- Joins the base reducer of an exhibition arm to the deck above, turns with them, and houses the gears between.
- Datum: reducer's output face, z up, angles from x.
- Output: Ø140.97, six M5 threads at radius 59, 18° either side of 70°, 190° and 310°. A Ø4 dowel at radius 60, 190°, stands 5.2 high.
- Bearing 35 × 47 × 7 on that face; its outer ring is held here.
- Wheel Ø138 at z 11.5 to 19.5, with its Ø41 hub down to z 8. Pinion Ø48 at radius 90, 45°, z 11 to 20.
- Deck underside: z 28. Seven M5 screws come down through it: five at radius 87.5, at 120°, 170°, 215°, 303° and 340°, and two at x 98, y 11 and x 11, y 98. Its two Ø5 dowels are at radius 87.5, 192° and 322°.
- Fixed below: casing Ø172 up to z −14, guard Ø190 up to z −15.7. Gears below z −1.7, to radius 76.
- Carries a lamp board Ø183/173; its 2.5 mm lead rises at radius 88.5, 145°.
- Visitors look in at 252°, from z −10 up.
- Loads: 240 N·m tilting, 200 N·m turning.
- Three yearly.

One piece must centre the gears on the reducer and carry everything above. I mill it from 6061 plate, and cut the Ø141 pilot and the bearing seat in one set-up, so that the wheel runs true to the reducer.

The pinion reaches 114 mm from the axis. A round case of radius 96 doesn't hold it, so a square lobe grows out on that side. Walls are 5 mm. The floor is 9 mm thick, with pockets between ribs that leave 3 mm.

Six M5 screws hold it down. Tilting loads the worst one with about 2 × 240 / (6 × 0.059) = 1.4 kN. The dowel enters a slot, since the pilot already centres the case.

Below the floor a skirt of Ø173 bore clears the fixed casing by 0.5 mm, and a 1 mm recess centres the lamp board. A 50 mm wide notch from z −12 to the top takes a clear pane. Seven M5 threads and two Ø5 dowels take the deck.

The part in build123d (millimetres):

```python
"""Gear case. Here z = 0 is the underside of the arm's foot, and the reducer's output face, the brief's datum, is at z = 146."""

import cmath
import math
from typing import NamedTuple
from build123d import *

PITCH = {3: 0.5, 4: 0.7, 5: 0.8, 6: 1.0, 8: 1.25, 10: 1.5}
CLEARANCE = {3: 3.4, 4: 4.5, 5: 5.5, 6: 6.6, 8: 9.0}
COUNTERBORE = {3: 6.5, 4: 8.0, 5: 10.0, 6: 11.0, 8: 15.0}
LEAD_IN = 0.5
SEAT_FIT = 0.01
DOWEL_TRAVEL, DOWEL_PLAY = 1, 0.02  # a dowel that only clocks a piece enters a slot: along it, and across it
REAM_STOCK = 0.2
END_PLAY = 0.1
GLUE_GAP = 0.1
RAMP_ANGLE = 20  # DIN 3760: the cone over which a lip seal goes on to its shaft
FLIP = Rot(180, 0, 0)
UP = (Align.CENTER, Align.CENTER, Align.MIN)
DOWN = (Align.CENTER, Align.CENTER, Align.MAX)


def polar(radius, angle, centre=(0, 0)):
    return centre[0] + radius * math.cos(math.radians(angle)), centre[1] + radius * math.sin(math.radians(angle))


def pattern(radius, count, start=0.0, centre=(0, 0)):
    return [polar(radius, start + 360 * k / count, centre) for k in range(count)]


def swung(points, angle, centre=(0, 0)):
    """Points turned about the origin, then moved to centre."""
    return [polar(math.hypot(x, y), math.degrees(math.atan2(y, x)) + angle, centre) for x, y in points]


class Holes(NamedTuple):
    """A line of a hole table: drill, tap, ream, bore, slot (for one dowel), or screw (a clearance hole, counterbored by sink)."""

    kind: str
    size: float
    at: list
    z: float  # the face that they open in
    depth: float
    way: int = 1  # 1: they open toward +z
    through: bool = False
    sink: float = 0
    frame: Location = Location()
    aim: tuple = (0, 0)  # a slot points at the pilot or dowel that centres the piece

    def places(self, down=0.0):
        return [self.frame * Pos(x, y, self.z - self.way * down) * (Location() if self.way > 0 else FLIP) for x, y in self.at]

    def seats(self):
        return self.places(self.sink)

    def backs(self):
        """Seats for screws that come through from the other face."""
        return [place * FLIP for place in self.places(self.depth)]

    def steps(self):
        """Diameter and depth of each step, from the face down."""
        if self.kind == "screw":
            return [(COUNTERBORE[self.size], self.sink)] * (self.sink > 0) + [(CLEARANCE[self.size], self.depth)]
        if self.kind == "tap" and not self.through:
            return [(self.size, self.depth), (self.size - PITCH[self.size], self.depth + 2 * PITCH[self.size])]
        if self.kind == "ream" and not self.through:
            return [(self.size, self.depth), (self.size - REAM_STOCK, self.depth + 1)]
        return [(self.size, self.depth)]


class Pockets(NamedTuple):
    """Lightening pockets in a ring, between radial ribs and round bosses."""

    z: float  # the face that they open in
    floor: float
    inner: float
    outer: float
    corner: float
    rib: float = 0
    ribs: list = []  # their angles
    bosses: list = []  # radius, and places


class Turned(NamedTuple):
    """A stepped round blank from z = start: each step is (diameter, z of its end). Outer corners are chamfered."""

    start: float
    outside: list
    inside: list = []
    edge: float = LEAD_IN
    ramp: tuple = (None, 0)  # z and depth of the outside corner that a lip seal passes

    @property
    def end(self):
        return self.outside[-1][1]

    def section(self):
        """Half of the section as (radius, z), anticlockwise."""
        def line(steps):
            return [(d / 2, z) for (d, to), since in zip(steps, [self.start] + [s[1] for s in steps]) for z in (since, to)]

        outside = [complex(*p) for p in line(self.outside)]
        ring = outside + [complex(*p) for p in line(self.inside or [(0, self.end)])[::-1]]
        points = []
        for before, here, after in zip(ring[-1:] + ring, ring, ring[1:] + ring[:1]):
            a, b = here - before, after - here
            size = min(self.edge, math.floor(4.5 * min(abs(a), abs(b))) / 10)
            convex = (a.conjugate() * b).imag > 0 and here.real > 0 and size > 0.15
            ramped = here in outside and here.imag == self.ramp[0]
            back, on = (self.ramp[1] / (math.tan(math.radians(RAMP_ANGLE)) if leg.imag else 1) if ramped else size for leg in (a, b))
            points += [here - back * a / abs(a), here + on * b / abs(b)] if convex else [here]
        return [(p.real, p.imag) for p in points]


class Teeth(NamedTuple):
    """Involute teeth of 20 degrees, one of them on +x."""

    module: float
    count: int
    start: float
    end: float
    play: float = 0.08  # of its mesh, as a share of the module

    @property
    def tip(self):
        return self.module * (self.count + 2)

    @property
    def backlash(self):
        return self.play * self.module


class Bearing(NamedTuple):
    name: str
    bore: float
    outside: float
    width: float

    @property
    def shoulder(self):
        """The inner ring's outside."""
        return self.bore + 0.32 * (self.outside - self.bore)

    def track(self, gap=0.0):
        raceway = self.outside - (self.shoulder - self.bore)
        return [(self.shoulder + gap, self.width / 4 - gap / 2), (raceway + gap, 3 * self.width / 4 + gap / 2), (self.shoulder + gap, self.width)]


PINS = 30
LOBES = PINS - 1
LOBE_PHASE = -90 / LOBES  # a quarter of a lobe, so that the second disc is the first turned over
CRANK_PLAY = 0.05
THRUST_WASHER = 1
CUP_SUNK = 0.3
CRANK_ANGLES, POST_ANGLES = (0, 120, 240), (60, 180, 300)
WINDOW_HEIGHT, WINDOW_CUTTER, GLAZING_LAP, GLAZING_WALL = 18, 50, 4, 1.5


class Crank(NamedTuple):
    """It runs in two needle cups between hard thrust washers. Its gear has a multiple of six teeth, and so is in time on any flat."""

    name: str
    throw: float
    width: float  # of an eccentric
    eccentric: float
    cage: float
    race: float
    washer: float
    bearing: Bearing
    gear: Teeth
    hexagon: float
    clip: tuple  # DIN 6799: groove, outside, thickness
    pad_top: float

    @property
    def face(self):
        """The carrier's inner faces."""
        return self.width + THRUST_WASHER + CRANK_PLAY

    @property
    def seat_floor(self):
        return self.face + CUP_SUNK + self.bearing.width

    @property
    def plate_top(self):
        return self.gear.start - 1


LARGE_CRANK = Crank("Large", 1.5, 10, 18, 22, 25, 26, Bearing("HK1214", 12, 18, 14), Teeth(0.7, 78, 36, 42), 10, (7, 14, 0.9), 46)
SLEEVE_SEAL = Bearing("26x37x7", 26, 37, 7)


class Reducer(NamedTuple):
    name: str
    crank: Crank
    sun: int
    pin_circle: float
    pin: float
    land: float  # half the length of the pin grooves
    main: Bearing
    casing: float
    tail: float  # of the casing, behind the rear main bearing
    windows: tuple  # count, and half the sweep of each
    post: tuple  # radius, width, half the sweep, and half the angle from its screw to its dowel
    post_screw: tuple
    cable_holes: tuple  # count, and diameter
    seal: Bearing
    port: float  # radius of the two grease ports, one to fill and one to vent
    bore: float
    disc_bore: float
    flange: float
    pad: tuple  # inner radius, radius of the screws, their half angle, their size

    @property
    def crank_radius(self):
        return self.crank.gear.module * (self.sun + self.crank.gear.count) / 2

    @property
    def spur_ratio(self):
        return self.crank.gear.count / self.sun

    @property
    def top(self):
        return self.land + self.main.width

    @property
    def bottom(self):
        return -self.top - self.tail

    @property
    def land_bore(self):
        return self.pin_circle + 0.6

    @property
    def window_path(self):
        return self.pin_circle / 2 - 0.5 + WINDOW_CUTTER / 2

    def cranks(self):
        return [polar(self.crank_radius, a) for a in CRANK_ANGLES]

    def pins(self):
        return pattern(self.pin_circle / 2, PINS, LOBE_PHASE)

    def on_posts(self, side):
        return [polar(self.post[0], a + side * self.post[3]) for a in POST_ANGLES]

    def cable_ways(self):
        return self.on_posts(0)[:self.cable_holes[0]]

    def ports(self):
        return [polar(self.port, a) for a in POST_ANGLES[:2]]

    def timing_hole(self):
        return (self.disc_bore / 2 + self.crank_radius - self.crank.race / 2) / 2, 0

    def glazing(self):
        """A clear sleeve that shuts the windows, so that the grease stays in."""
        half, bore = WINDOW_HEIGHT / 2 + GLAZING_LAP, self.casing + GLUE_GAP
        return Turned(-half, [(self.casing + 2 * GLAZING_WALL, half)], [(bore, half)], 0.3)

    def pad_bolts(self):
        return [polar(self.pad[1], a + side * self.pad[2]) for a in POST_ANGLES for side in (-1, 1)]

    def pad_dowel(self):
        return [polar(self.pad[1] + 1, POST_ANGLES[1])]


BASE_RV = Reducer("Base", LARGE_CRANK, 57, 155, 8, 14, Bearing("71826", 130, 165, 18), 172, 10, (6, 14), (49, 20, 22, 22), (8, 30), (0, 0), SLEEVE_SEAL, 25, 42, 56, 141, (42, 59, 18, 5))
PAD_DOWEL, PILOT_DEPTH = (4, 10), 1.5
BASE_TURN = 10
BASE_Z = 100
RING_BOARD = (173, 183)
RING_LEAD_R = 88.5
RING_LEAD_ANGLE = 135
CASE_R, CASE_BOTTOM, CASE_TOP, CASE_WALL, CASE_EDGE = 96, 131, 174, 5, 2
CASE_SEAT = BASE_Z + LARGE_CRANK.pad_top
CASE_FLOOR, CASE_SKIRT_BORE, CASE_BOSS = CASE_SEAT + 9, 173, 7
RING_SEAT, LOBE_FLOOR = (RING_BOARD[1] + 0.3, 1), CASE_BOTTOM + 4  # the recess that centres the lamp board, and the floor of the well in the lobe, under the pinion
LOBE, LOBE_R = [(102, 26), (102, 102), (22, 102)], 12
PANE_ANGLE = 252
PANE_WIDTH = 50
PANE_SILL = 134
PANE_FROM = 72
CENTRE_BEARING = Bearing("6807", 35, 47, 7)
DECK_BOLTS = [polar(87.5, a) for a in (120, 170, 215, 303, 340)] + [(98, 11), (11, 98)]
DECK_DOWELS = [polar(87.5, a) for a in (192, 322)]
TURRET_LEAD = polar(RING_LEAD_R, RING_LEAD_ANGLE + BASE_TURN)
CASE_HOLES = {
    "pilot": Holes("bore", BASE_RV.flange, [(0, 0)], CASE_SEAT - PILOT_DEPTH, PILOT_DEPTH, -1),
    "bearing": Holes("bore", CENTRE_BEARING.outside - SEAT_FIT, [(0, 0)], CASE_SEAT, CENTRE_BEARING.width + END_PLAY, -1),
    "dowel slot": Holes("slot", PAD_DOWEL[0], swung(BASE_RV.pad_dowel(), BASE_TURN), CASE_SEAT, 5.5, -1),
    "centre": Holes("bore", 42, [(0, 0)], CASE_FLOOR, 2, 1, True),
    "pads": Holes("screw", 5, swung(BASE_RV.pad_bolts(), BASE_TURN), CASE_FLOOR, CASE_FLOOR - CASE_SEAT, 1, True, 4),
    "deck": Holes("tap", 5, DECK_BOLTS, CASE_TOP, 12),
    "deck dowels": Holes("ream", 5, DECK_DOWELS, CASE_TOP, 6.5),
    "lead": Holes("drill", 5, [TURRET_LEAD], CASE_TOP, CASE_TOP - CASE_BOTTOM, 1, True),
    "ring": Holes("bore", RING_SEAT[0], [(0, 0)], CASE_BOTTOM, RING_SEAT[1], -1),
}
CASE_POCKETS = Pockets(CASE_FLOOR, CASE_SEAT + 3, 28, 62, 6.5, 6, [BASE_TURN + a + side * BASE_RV.pad[2] for a in POST_ANGLES for side in (-1, 1)],
                       [(9, CASE_HOLES["pads"].at), (6, CASE_HOLES["dowel slot"].at)])


def layer(sketch, start, end, mode=Mode.ADD, plane=Plane.XY):
    """Extrudes a sketch between two heights above a plane."""
    extrude(plane.offset(start).location * sketch, end - start, dir=plane.z_dir, mode=mode)


def round_layer(diameter, start, end, at=((0, 0),), mode=Mode.ADD):
    with Locations(*[(x, y, start) for x, y in at]):
        Cylinder(diameter / 2, end - start, align=UP, mode=mode)


def holes(table):
    for row in table.values():
        if row.kind == "slot":
            layer(dowel_slot(row), *sorted((row.z, row.z - row.way * row.depth)), Mode.SUBTRACT, Plane(row.frame))
            continue
        with Locations(*row.places()):
            for diameter, depth in row.steps():
                Cylinder(diameter / 2, depth, align=DOWN, mode=Mode.SUBTRACT)
            if row.kind == "bore":
                Cone(row.size / 2, row.size / 2 + LEAD_IN, LEAD_IN, align=DOWN, mode=Mode.SUBTRACT)


def dowel_slot(row):
    """Its flanks clock the piece, and its length takes up the error in the dowel's distance from the aim."""
    x, y = row.at[0]
    with BuildSketch() as sketch:
        with Locations((x, y)):
            SlotCenterToCenter(DOWEL_TRAVEL, row.size + DOWEL_PLAY, math.degrees(math.atan2(y - row.aim[1], x - row.aim[0])))
    return sketch.sketch


def belt_line(circles):
    """The outline that a belt takes round circles ((x, y), radius), listed anticlockwise. A radius of 0 is a corner."""
    def normal(a, b):
        gap = complex(*b[0]) - complex(*a[0])
        return math.degrees(cmath.phase(gap) - math.acos((a[1] - b[1]) / abs(gap)))

    with BuildSketch() as sketch:
        with BuildLine():
            for before, here, after in zip(circles[-1:] + circles, circles, circles[1:] + circles[:1]):
                start, end = normal(before, here), normal(here, after)
                if here[1]:
                    CenterArc(here[0], here[1], start, (end - start) % 360)
                Line(polar(here[1], end, here[0]), polar(after[1], end, after[0]))
        make_face()
    return sketch.sketch


def eased(shape, radius):
    """A pocket's outline, with its corners rounded for the cutter."""
    with BuildSketch() as sketch:
        add(shape)
        offset(amount=-radius)
        offset(amount=radius)
    return sketch.sketch


def pocket_plan(pockets):
    with BuildSketch() as cells:
        Circle(pockets.outer)
        for radius, places in pockets.bosses + [(pockets.inner, [(0, 0)])] * (pockets.inner > 0):
            with Locations(*places):
                Circle(radius, mode=Mode.SUBTRACT)
        for angle in pockets.ribs:
            Rectangle(pockets.outer + 1, pockets.rib, angle, (Align.MIN, Align.CENTER), Mode.SUBTRACT)
    with BuildSketch() as sketch:
        add([eased(cell, pockets.corner) for cell in cells.faces() if cell.area > 6 * pockets.corner**2])
    return sketch.sketch


def lighten(*sets):
    for pockets in sets:
        layer(pocket_plan(pockets), *sorted((pockets.z, pockets.floor)), Mode.SUBTRACT)


def case_plan(inset=0.0):
    return belt_line([((0, 0), CASE_R - inset)] + [(at, LOBE_R - inset) for at in LOBE])


def lobe_well():
    with BuildSketch() as well:
        add(case_plan(CASE_WALL))
        Circle(CASE_R - CASE_WALL + 1, mode=Mode.SUBTRACT)
        with Locations(*DECK_BOLTS):
            Circle(CASE_BOSS + 2, mode=Mode.SUBTRACT)
    return eased(well.faces().sort_by(SortBy.AREA)[-1], 6.5)


def on(body, frame, *spots):
    return [(body, (frame * Pos(*spot)).position) for spot in spots]


with BuildSketch() as pocket:
    add(case_plan(CASE_WALL))
    with Locations(*DECK_BOLTS, *DECK_DOWELS, TURRET_LEAD):
        Circle(CASE_BOSS + 1, mode=Mode.SUBTRACT)
    offset(amount=-6.5)  # leaves a radius of 6.5 beside each boss
    offset(amount=6.5)
with BuildSketch() as notch:
    with Locations(Rot(0, 0, PANE_ANGLE) * Pos(PANE_FROM + PANE_WIDTH / 2, 0)):
        RectangleRounded(PANE_WIDTH, PANE_WIDTH, 8)
with BuildPart() as part:
    layer(case_plan(), CASE_BOTTOM, CASE_TOP)
    fillet(part.edges().group_by(Axis.Z)[0], CASE_EDGE)
    layer(pocket.sketch, CASE_FLOOR, CASE_TOP, Mode.SUBTRACT)
    round_layer(CASE_SKIRT_BORE, CASE_BOTTOM, CASE_SEAT - PILOT_DEPTH, mode=Mode.SUBTRACT)
    layer(notch.sketch, PANE_SILL, CASE_TOP, Mode.SUBTRACT)
    layer(lobe_well(), LOBE_FLOOR, CASE_FLOOR, Mode.SUBTRACT)
    lighten(CASE_POCKETS)
    holes(CASE_HOLES)

result = part.part
```
